This door closes a wafer dryer's chamber and carries a 286 mm window disc, whose flat front lies 19 mm behind the door's face; from the disc's centre, x runs right and y up. It swings on 8 mm pins at x -162, 9.5 mm behind the face, entering 20 mm downward from y 124 and 20 mm upward from y -155; the upper pin is hollow, wears a rubber ring 8.6 mm across, and brings nitrogen at 2.4 bar for the window's port at (-113, 65). The window has six M4 threads on a 266 mm circle, one at x 133; the rear also takes an M6 lock pin at (158, -62) and an 8 x 4 mm magnet at (158, 62), the right edge a 144 mm pull with M4 screws at y ±45. The opening spans x ±176 and y -213 to 185, its right corners cut by 102 above and 123 below; hinge blocks of 36 x 52 mm fill the left corners. Operators need a 170 mm view; 300 yearly, wet with deionised water.

The door must hold a window, pass gas through its hinge and stay clean when wet. Polypropylene sheet of 19.05 mm fits the given depth and needs no coating. Routing both sides suits 300 a year without a mould.

The outline is 344 x 390 mm, 4 mm inside the opening. Notches on the left clear the hinge blocks and leave a tongue for both pins. The pin holes run at mid-thickness, with 5.5 mm of wall in front and behind.

The view is 190 mm across, and a 12 mm chamfer widens it for anyone looking in at an angle. Six screw heads sink 5 mm.

Gas goes down from the upper pin hole, across a drilling from the left edge, and out through a 3 mm hole at the rear. A welded plug shuts the edge, and a 1.2 mm deep recess squeezes a 1.5 mm O-ring against the window. The upper hole's mouth tapers from 9.5 to 8 mm at 20 degrees, so the pin's ring enters uncut.

CAD program (FreeCAD, mm):

```python
"""Door."""

import math
import FreeCAD as App
import Part
from FreeCAD import Vector

X, Y, Z = Vector(1, 0, 0), Vector(0, 1, 0), Vector(0, 0, 1)


def polar(radius, angle):
    return radius * math.cos(math.radians(angle)), radius * math.sin(math.radians(angle))


def circle_of(count, diameter, start=0):
    return [polar(diameter / 2, start + 360 * k / count) for k in range(count)]


PANEL = 19.05
PITCH = {3: 0.5, 4: 0.7, 5: 0.8, 6: 1, 8: 1.25, 12: 1.75}
EDGE = 1.5
DOOR_HALF = 172
DOOR_TOP = 181
DOOR_BOTTOM = -209
DOOR_CUT_TOP, DOOR_CUT_BOTTOM, DOOR_CORNER = 100, 121, 12
SIGHT_D, SIGHT_CHAMFER = 190, 12
WINDOW_SCREWS, WINDOW_SCREW_SINK = circle_of(6, 266), 5
HINGE_X = -162
HINGE_Z = -9.5
HINGE_W = 36
HINGE_L = 52
UPPER_HINGE_Y, LOWER_HINGE_Y = DOOR_TOP - HINGE_L, DOOR_BOTTOM + HINGE_L
UPPER_NOTCH_Y, LOWER_NOTCH_Y, NOTCH_X = UPPER_HINGE_Y - 5, LOWER_HINGE_Y + 2, HINGE_W - DOOR_HALF + 2
PIN_IN_DOOR = 20
LEAD_IN_ANGLE, LEAD_IN_L = 20, 2  # ISO 3601-2, for the upper pin's O-rings
SEAL_FEED = polar(130, 150)
DOOR_PLUG_D, DOOR_PLUG_L, MAGNET_HOLE, MAGNET_T = 8, 5, 8.1, 4  # plugs are welded into the gas way's mouth and over the magnet
PULL_X = 167
PULL_L = 144
PULL_SCREW_Y = (-45, 45)
REED_AT = (158, 62)
LOCK_AT = (158, -62)


def outline(corners, z):
    """A face at a height, through corners (x, y) or (x, y, radius)."""
    points = [Vector(corner[0], corner[1], z) for corner in corners]
    bends = []
    for i, (x, y, *radius) in enumerate(corners):
        at = points[i]
        if not radius:
            bends.append((at, at, at))
            continue
        r = radius[0]
        back = (points[i - 1] - at).normalize()
        ahead = (points[(i + 1) % len(points)] - at).normalize()
        half = back.getAngle(ahead) / 2
        inward = (back + ahead).normalize()
        reach = r / math.tan(half)
        bends.append((at + back * reach, at + inward * (r / math.sin(half) - r), at + ahead * reach))
    edges = []
    for i, (start, middle, end) in enumerate(bends):
        if len(corners[i]) > 2:
            edges.append(Part.Arc(start, middle, end).toShape())
        edges.append(Part.LineSegment(end, bends[(i + 1) % len(bends)][0]).toShape())
    return Part.Face(Part.Wire(edges))


def drill(diameter, points, along, depth):
    return [Part.makeCylinder(diameter / 2, depth, Vector(*point), along) for point in points]


def pointed(diameter, points, along, depth):
    """Blind holes that end in the drill's point."""
    tips = [Part.makeCone(diameter / 2, 0, 0.3 * diameter, Vector(*point) + along * depth, along) for point in points]
    return drill(diameter, points, along, depth) + tips


def tap(diameter, points, along, depth):
    """Blind tapped holes, their core drilled three pitches further."""
    pitch = PITCH[diameter]
    return drill(diameter, points, along, depth) + drill(round(diameter - pitch, 1), points, along, depth + 3 * pitch)


def lead_in(diameter, points, along):
    """Tapered mouths that close an O-ring down to its bore."""
    mouth = diameter / 2 + LEAD_IN_L * math.tan(math.radians(LEAD_IN_ANGLE))
    return [Part.makeCone(mouth, diameter / 2, LEAD_IN_L, Vector(*point), along) for point in points]


def ease(part):
    """Rounds the edges of the top face."""
    return part.makeFillet(EDGE, [e for e in part.Edges if abs(e.CenterOfMass.z) < 1e-3])


corners = [
    (DOOR_HALF - DOOR_CUT_BOTTOM, DOOR_BOTTOM, DOOR_CORNER),
    (DOOR_HALF, DOOR_BOTTOM + DOOR_CUT_BOTTOM, DOOR_CORNER),
    (DOOR_HALF, DOOR_TOP - DOOR_CUT_TOP, DOOR_CORNER),
    (DOOR_HALF - DOOR_CUT_TOP, DOOR_TOP, DOOR_CORNER),
]
notches = [(NOTCH_X, DOOR_TOP, 2), (NOTCH_X, UPPER_NOTCH_Y, 5), (-DOOR_HALF, UPPER_NOTCH_Y), (-DOOR_HALF, LOWER_NOTCH_Y), (NOTCH_X, LOWER_NOTCH_Y, 5), (NOTCH_X, DOOR_BOTTOM, 2)]
sight, rebate = SIGHT_D / 2, PULL_L + 12

part = outline(corners + notches, -PANEL).extrude(Z * PANEL)
pull = [(PULL_X, -rebate / 2, 5), (PULL_X + 20, -rebate / 2, 5), (PULL_X + 20, rebate / 2, 5), (PULL_X, rebate / 2, 5)]
part = part.cut(outline(pull, -PANEL).extrude(Z * PANEL)).removeSplitter().Solids[0]
part = ease(part)

cuts = [
    Part.makeCylinder(sight, PANEL, Vector(0, 0, -PANEL)),
    Part.makeCone(sight, sight + SIGHT_CHAMFER, SIGHT_CHAMFER, Vector(0, 0, -SIGHT_CHAMFER)),
]
cuts += drill(4.5, [(x, y, -PANEL) for x, y in WINDOW_SCREWS], Z, PANEL)
cuts += drill(8, [(x, y, -WINDOW_SCREW_SINK) for x, y in WINDOW_SCREWS], Z, WINDOW_SCREW_SINK)
cuts += tap(4, [(PULL_X, y, HINGE_Z) for y in PULL_SCREW_Y], -X, 12)
cuts += drill(MAGNET_HOLE, [(*REED_AT, -PANEL)], Z, DOOR_PLUG_L + MAGNET_T)
cuts += tap(6, [(*LOCK_AT, -PANEL)], Z, 13)
cuts += pointed(8, [(HINGE_X, LOWER_NOTCH_Y, HINGE_Z)], Y, PIN_IN_DOOR - 0.3)
cuts += pointed(8, [(HINGE_X, UPPER_NOTCH_Y, HINGE_Z)], -Y, PIN_IN_DOOR + 2)
cuts += lead_in(8, [(HINGE_X, UPPER_NOTCH_Y, HINGE_Z)], -Y)
# Gas way from the upper pin to the window
cuts += pointed(6.5, [(HINGE_X, UPPER_NOTCH_Y, HINGE_Z)], -Y, UPPER_NOTCH_Y - SEAL_FEED[1])
cuts += pointed(6.8, [(-DOOR_HALF, SEAL_FEED[1], HINGE_Z)], X, DOOR_HALF + SEAL_FEED[0] + 3)
cuts += drill(DOOR_PLUG_D, [(-DOOR_HALF, SEAL_FEED[1], HINGE_Z)], X, DOOR_PLUG_L)
cuts += drill(3, [(*SEAL_FEED, -PANEL)], Z, PANEL + HINGE_Z)
cuts += drill(8.5, [(*SEAL_FEED, -PANEL)], Z, 1.2)
for tool in cuts:
    part = part.cut(tool)

result = part.removeSplitter()
Part.show(result)
```
